Behind a generator's N connector, 1000 W at 316 V peak runs along an 8 mm rod, and this housing must hold and shield the rod with its pickups and carry their circuit board. Measured back from the connector's mounting face, with the rod on the connector's axis: the connector has a 32 mm flange with four M3 holes on a 24 mm square; a 13.8 mm plastic cup on the rod's free end stops at 75.25 mm; a flat earthed divider lies 24.5 mm to one side, with M3 clearance holes at 8.25 and 73.25 mm, 16 mm apart in height, and a feed rod leaves through it at 54.25 mm; the 70 x 37 mm board stands on 6 mm spacers on the opposite side, with M3 screws at 21.25 and 60.75 mm, 24 mm apart in height. The pickups, 22 mm across, enter from the connector's end, their three leads are then threaded to the board with tweezers, and there is 22 mm of room above and below the axis; yearly need, 300.

The rod needs a stiff, earthed box that is still open while its leads are threaded. I mill it from a 43 x 78.25 x 38 mm block of 6061, which at 300 a year needs no mould.

- **Pocket:** 54.5 x 30 mm and 38 mm deep, open toward the divider, which closes it. The rod has 11 mm of air above and below. Corners of 6.5 mm radius let a stiff 12 mm cutter reach the bottom.
- **Connector end:** a 24 mm bore passes the 22 mm pickups. The wall is 13.75 mm thick, so the connector's 12 mm deep screw holes don't break into the pocket.
- **Far end:** a 14 mm seat, 7 mm deep, takes the plastic cup and keeps the rod from bending the connector's pin.
- **Board side:** 5 mm of metal remains for the board's M3 threads and a 6 mm hole for the leads.

Four more M3 threads face the divider.

The model, in build123d:

```python
"""Detector housing. It is fitted out and wired on the bench through its open pocket, which the divider then closes.

The origin is the middle of the case's underside, with z up: the connector's mounting face lies on y = -99.25,
and its axis runs along y at x = 59.5, z = 78.5.
"""

from build123d import *

WIDTH = 202
T = 1.5
SIDE = WIDTH / 2
INNER = SIDE - T
PLAY = 0.25  # a side, between the case's walls and what goes in between them
LIP_Y = INNER - PLAY
DIVIDER_X = 35  # the divider's face, on which the housing lies
PITCH = {3: 0.5, 4: 0.7, 6: 1, 8: 1.25}
N_X = 59.5
N_Z = 78.5
N_PITCH = 24
HOUSING_X, HOUSING_Y, HOUSING_H = (DIVIDER_X, 78), (-LIP_Y, -21), 38
POCKET_Y, POCKET_H, POCKET_DEPTH, POCKET_R = (-85.5, -31), 30, 38, 6.5
LINE_BORE, LEAD_HOLE, LEAD_HOLE_Y, TAP_DEPTH, DRILL_DEPTH = 24, 6, -68, 9.5, 12
HOUSING_SCREWS = [(y, N_Z + z) for y in (-91, -26) for z in (-8, 8)]
DETECTOR_SCREWS = [(y, N_Z + z) for y in (-78, -38.5) for z in (-12, 12)]
SUPPORT_Y = -24
SUPPORT_SEAT = 14
X, Y, Z = Vector(1, 0, 0), Vector(0, 1, 0), Vector(0, 0, 1)
UP = (Align.CENTER, Align.CENTER, Align.MIN)


def at(point, axis):
    """A place whose z lies along axis, and whose x points up if it can."""
    return Location(Plane(point, x_dir=X if abs(axis.Z) > 0.9 else Z, z_dir=axis))


def square(pitch, u=0, v=0):
    return [(u + a * pitch / 2, v + b * pitch / 2) for a in (-1, 1) for b in (-1, 1)]


def turned(steps, start=0, bore=0):
    """A round piece along z; steps are diameter and the z at which it ends."""
    with BuildPart() as piece:
        for d, end in steps:
            with Locations((0, 0, start)):
                Cylinder(d / 2, end - start, align=UP)
            start = end
        if bore:
            Hole(bore / 2)
    return piece.part


def tapped(d):
    """A blind tapped hole, going down from z = 0."""
    return turned([(d - PITCH[d], -TAP_DEPTH), (d, 0)], -DRILL_DEPTH)


with BuildPart() as housing:
    with Locations((sum(HOUSING_X) / 2, sum(HOUSING_Y) / 2, N_Z)):
        Box(HOUSING_X[1] - HOUSING_X[0], HOUSING_Y[1] - HOUSING_Y[0], HOUSING_H)
    with BuildSketch(Plane.YZ.offset(DIVIDER_X)):
        with Locations((sum(POCKET_Y) / 2, N_Z)):
            RectangleRounded(POCKET_Y[1] - POCKET_Y[0], POCKET_H, POCKET_R)
    extrude(amount=POCKET_DEPTH, mode=Mode.SUBTRACT)
    with Locations(at((N_X, -LIP_Y, N_Z), -Y)):
        Hole(LINE_BORE / 2, LIP_Y + POCKET_Y[0] + 2)
        Hole(SUPPORT_SEAT / 2, LIP_Y + SUPPORT_Y)
    add([at((x, -LIP_Y, z), -Y) * tapped(3) for x, z in square(N_PITCH, N_X, N_Z)], mode=Mode.SUBTRACT)
    add([at((DIVIDER_X, y, z), -X) * tapped(3) for y, z in HOUSING_SCREWS], mode=Mode.SUBTRACT)
    for d, points in ((3, DETECTOR_SCREWS), (LEAD_HOLE, [(LEAD_HOLE_Y, N_Z)])):
        with Locations([at((HOUSING_X[1], y, z), X) for y, z in points]):
            Hole(d / 2, HOUSING_X[1] - DIVIDER_X - POCKET_DEPTH)

result = housing.part
```
